- Covers the middle of a rover's body, between a fixed lid in front and a hinged hatch behind.
- Datum: centre of the body's top; x across, y to the rear, mm.
- Side frames: beads begin at x ±294, seats 1.5 below the top, M3 threads at x ±288, y -60, 60 and 128.
- Front bar underneath: M3 threads at y -109, x 0, ±130 and ±260. The front lid ends at y -117.5.
- Rear bar underneath: M3 threads at y 138, x ±79, ±101, ±254 and ±276. These screws also hold four hinge leaves, which lie on the lid. The hatch begins at y 149.5.
- Four camera markers are glued on, at (0, 0), (±272, 0) and (140, 83).
- People lean on it with 100 N; the nearest cable lies 36 below.
- Two a year.

A hand in the middle is the only real load. Between the two rows of bar screws the lid spans 247 mm. A 1.5 mm aluminium sheet gives there by about 5 mm under 100 N, far from the cables at 36 mm. So flat sheet is enough, with no folds or ribs, and the markers get a flat seat.

I laser-cut it from 5052-H32, 587.6 x 265 mm. It leaves 0.2 at the side beads and 1 mm to each neighbour, so the hatch can swing without rubbing. The corners have a radius of 3.

There are 19 screw holes of 3.4 mm. The eight at the rear go through hinge leaf and lid into the bar, so the hatch hangs on the bar and not on thin sheet. The edges are broken by 0.3 mm on both faces before the satin anodising.

The model, in build123d:

```python
"""Middle lid. Its underside lies on z = 0, so the datum, the centre of the body's top, is at z = 1.5."""

from build123d import *

PITCH = {3: 0.5, 4: 0.7, 5: 0.8, 6: 1.0, 8: 1.25}
TAP_DRILL = {3: 2.5, 4: 3.3, 5: 4.2, 6: 5.0, 8: 6.8}
CLEARANCE = {3: 3.4, 4: 4.5, 5: 5.5, 6: 6.6, 8: 9.0}
COUNTERBORE = {3: 6, 4: 8, 5: 10, 6: 11, 8: 16}
SINK = 2.24  # ISO 10642 head over the thread's diameter
DRILL_POINT = 0.3  # height of a 118 degree point over its diameter


def grid(xs, ys):
    return [(x, y) for x in xs for y in ys]


def both(size):
    return (-size, size)


def drilled_depth(holes):
    """Depth of the full diameter: a blind thread has three pitches of hole under it."""
    return holes.depth + 3 * PITCH[holes.size] if holes.kind == "tap" and holes.blind else holes.depth


BODY_W = 600
PANEL_T = 1.5
BEAD = 6
PANEL_GAP = 0.2
PANEL_CORNER = 3
SCREW_LINE = 12  # panel screws, in from the body's edges
SIDE_LID_SCREWS = (-238, -128, -60, 60, 128, 238)
RIB_Y = (-117, 140)
SEAM_SCREWS, SEAM_EDGE, LID_GAP = (-260, -130, 0, 130, 260), 8, 0.5
HINGE_Y = 149
HINGE_X = (-265, -90, 90, 265)
HINGE_HOLE_X = 11
HINGE_HOLE_Y = 11


def outline(points, plane=Plane.XZ):
    """A closed sketch through the points; on the default plane they are (radius, z) of a turned piece."""
    with BuildSketch(plane) as sketch:
        with BuildLine():
            Polyline(*points, close=True)
        make_face()
    return sketch.sketch


def hole_section(holes):
    """Half section of one hole, from its mouth at z = 0 down."""
    deep, size = drilled_depth(holes), holes.size
    r = {"tap": TAP_DRILL.get(size) if holes.blind else size, "plain": size}.get(holes.kind, CLEARANCE.get(size)) / 2
    if holes.kind == "tap" and holes.blind:
        mouth = [(size / 2, 0), (size / 2, -holes.depth), (r, -holes.depth)]
    elif holes.kind == "sink":
        mouth = [(SINK * size / 2, 0), (r, r - SINK * size / 2)]
    elif holes.kind == "bore":
        mouth = [(COUNTERBORE[size] / 2, 0), (COUNTERBORE[size] / 2, -holes.head), (r, -holes.head)]
    elif holes.head:
        mouth = [(r + holes.head, 0), (r, -holes.head)]
    else:
        mouth = [(r, 0)]
    return [(0, 0), *mouth, (r, -deep), (0, -deep - holes.blind * DRILL_POINT * 2 * r)]


def mouths(holes, sunk=0):
    """The place of each hole, z out of the metal."""
    return [holes.face.location * Pos(x, y, -sunk) for x, y in holes.spots]


def drilling(*rows):
    """The metal that these rows of holes take away."""
    cuts = []
    for holes in rows:
        with BuildPart() as one:
            revolve(outline(hole_section(holes)), axis=Axis.Z)
        cuts += [place * one.part for place in mouths(holes)]
    return cuts


def plate(sketch, thickness, *rows):
    """A piece cut from sheet, lying on z = 0, with the holes that are drilled afterwards."""
    with BuildPart() as piece:
        extrude(sketch, thickness)
        if rows:
            add(drilling(*rows), mode=Mode.SUBTRACT)
    return piece.part


def panel(width, length, corner, *openings, middle=(0, 0)):
    """A rectangle with rounded corners, less round openings given as (diameter, spots)."""
    with BuildSketch() as sheet:
        with Locations(middle):
            RectangleRounded(width, length, corner)
        for diameter, spots in openings:
            with Locations(list(spots)):
                Circle(diameter / 2, mode=Mode.SUBTRACT)
    return sheet.sketch


HINGE_SPOTS = [x + step for x in HINGE_X for step in both(HINGE_HOLE_X)]
INSET = 2 * (BEAD + PANEL_GAP)
MIDDLE_LID_SPOTS = grid(both(BODY_W / 2 - SCREW_LINE), SIDE_LID_SCREWS[2:5]) + grid(SEAM_SCREWS, [RIB_Y[0] + SEAM_EDGE])
HINGE_FIXED_SPOTS = grid(HINGE_SPOTS, [HINGE_Y - HINGE_HOLE_Y])


def lid(front, rear, *openings):
    return panel(BODY_W - INSET, rear - front, PANEL_CORNER, *openings, middle=(0, (front + rear) / 2))


def middle_lid_blank():
    return lid(RIB_Y[0] + LID_GAP, HINGE_Y - LID_GAP, (CLEARANCE[3], MIDDLE_LID_SPOTS + HINGE_FIXED_SPOTS))


result = plate(middle_lid_blank(), PANEL_T)
```
